Single upright that holds a small flywheel's fixed axle above an engine's cover. It should be clear, like the cover, which is polycarbonate. Datum: centre of the post's foot.

- Cover: a round seat 12.5 mm across, with a spigot 12 mm high. The spigot is 8.25 mm at the root, narrowing 0.5° a side, with a 0.5 mm root radius. A key on it, 1.5 mm wide, 0.8 mm proud and 6 mm high, faces the engine's centre.
- Axle: steel, 3 mm, horizontal, 53 mm above datum, pointing the way the key faces. Its 4 mm collar must seat 9.5 mm from the post's axis. The axle enters from that side and is held for good.
- Wheel: 85 mm across, near face 11.5 mm from the post's axis.

A hand may push the axle with 50 N in any horizontal direction. 50,000 a year.

Polycarbonate matches the cover, bonds to it and takes a knock. The tube is 12.5 mm outside, to fill its seat, and 60 mm tall. Its 8.5 mm bore fits over the spigot with a thin glue gap, a slot for the key and a relief for the root radius.

The bore stops at 50 mm, so the axle crosses solid material. Just above the spigot the push gives 50 × 41 / 155 = 13 MPa, well below yield.

A 6 mm cross boss reaches 9.5 mm to each side. It seats the collar and gives the axle 19 mm of bond. The hole is 3.1 mm, and its countersunk mouth is narrower than the collar, which shuts the glue in.

The post is moulded lying, with the halves opening along the axle, so the round column needs no taper. Slides form the bore and a conical dimple on top; the axle hole is drilled.

The part in CadQuery (millimetres):

```python
"""Post. Hollow under a solid head. The axle enters from the wheel's side, and its collar shuts the glue in."""

import cadquery as cq

DRAFT = 1
LEAD_IN = 0.3
PLATE_T = 3
SEAL_T = 0.5
COVER_H = 14.5
SPIGOT_PLAY = 0.25
SPIGOT_ROOT = 0.5
KEY_W, KEY_H, KEY_L = 1.5, 0.8, 6  # the key on the cover's spigot: it points the axle at the engine's centre
POST_D = 12.5
POST_H = 60
POST_BORE, POST_BORE_L, POST_BORE_DRAFT = 8.5, 50, 0.5
DIMPLE_D, DIMPLE_FLOOR_D, DIMPLE_DEPTH = 11, 7, 3
BOSS_D, BOSS_REACH, AXLE_HOLE = 6, 9.5, 3.1
AXLE_D = 3
AXLE_Z = 71
COVER_Z = PLATE_T + SEAL_T
POST_Z = COVER_Z + COVER_H
AXLE_H = AXLE_Z - POST_Z

boss = (
    cq.Workplane("XZ", origin=(0, 0, AXLE_H))
    .circle(BOSS_D / 2)
    .extrude(BOSS_REACH, both=True, taper=DRAFT)
)
dimple = cq.Solid.makeCone(
    DIMPLE_FLOOR_D / 2, DIMPLE_D / 2, DIMPLE_DEPTH, pnt=cq.Vector(0, 0, POST_H - DIMPLE_DEPTH)
)
bore = cq.Workplane("XY").circle(POST_BORE / 2).extrude(POST_BORE_L, taper=POST_BORE_DRAFT)
root = cq.Solid.makeCone(
    POST_BORE / 2 + SPIGOT_ROOT, POST_BORE / 2 - SPIGOT_ROOT, 2 * SPIGOT_ROOT
)  # clears the spigot's root
keyway = (
    cq.Workplane("XY")
    .center(0, (POST_BORE / 2 + KEY_H) / 2)
    .rect(KEY_W + SPIGOT_PLAY, POST_BORE / 2 + KEY_H)
    .extrude(KEY_L + LEAD_IN, taper=POST_BORE_DRAFT)
)

post = (
    cq.Workplane("XY")
    .circle(POST_D / 2)
    .extrude(POST_H)
    .union(boss)
    .copyWorkplane(cq.Workplane("ZX", origin=(0, BOSS_REACH, AXLE_H)))
    .cskHole(AXLE_HOLE, AXLE_D + 2 * LEAD_IN, 90)
    .cut(dimple)
    .cut(bore)
    .cut(root)
    .cut(keyway)
)

result = post
```
